After assembly each rotor is balanced by taking away a little metal at both ends. The core and magnets must not be drilled, so each end gets a piece of its own for this.

Datum is the end face of the rotor core, which is 48 mm across. Strong magnets surround the core to a diameter of 56, and end 0.25 mm short of the datum. The seat on the steel shaft is 30.04 mm. Along the shaft there are 5 mm to use at the front and 7 mm at the rear. The whole rotor has to pass through a 58 mm stator bore, and tape round the magnets already takes 56.6.

It turns at 3,000 rpm, may run 100 K above room temperature, and must never work loose. A motor takes two, so plan for 2,000 a year.

Steel against the magnets' ends would lead some of their flux away from the air gap, so the ring is aluminium, 6061-T6. It is turned and bored from bar in one chucking, parted off and faced.

At 55 mm across it stays inside the taped magnets and the stator bore, yet keeps drillable metal far out. A flat-bottomed hole 6 mm wide and 4 mm deep at a radius of 22 mm takes away 0.3 g, or nearly 7 g mm. The 5 mm thickness leaves a floor of 1 mm under such a hole. It must be sunk with an end mill: a common 118° drill has a point 1.8 mm long, which would go through into the core. The ring also covers most of the magnets' end faces, so they cannot creep along the core.

Aluminium grows away from the steel shaft by 30 × 11.5e-6 × 100 = 0.035 mm. The bore is 29.95 mm, a grip of 0.09 mm, so more than half remains when hot. Chamfers of 0.5 mm ease it onto the shaft.

CAD program (CadQuery, mm):

```python
"""Balancing plate."""

import cadquery as cq

LEAD = 0.5  # chamfer on all four round edges
CORE_BORE = 30
CORE_GRIP = 0.04
PLATE_D, PLATE_T, PLATE_GRIP = 55, 5, 0.09  # heat takes 0.035 of the grip
CORE_SEAT_D = CORE_BORE + CORE_GRIP
PLATE_BORE = CORE_SEAT_D - PLATE_GRIP

plate = (
    cq.Workplane("XY")
    .circle(PLATE_D / 2)
    .circle(PLATE_BORE / 2)
    .extrude(PLATE_T)
    .edges("%CIRCLE")
    .chamfer(LEAD)
)

result = plate
```
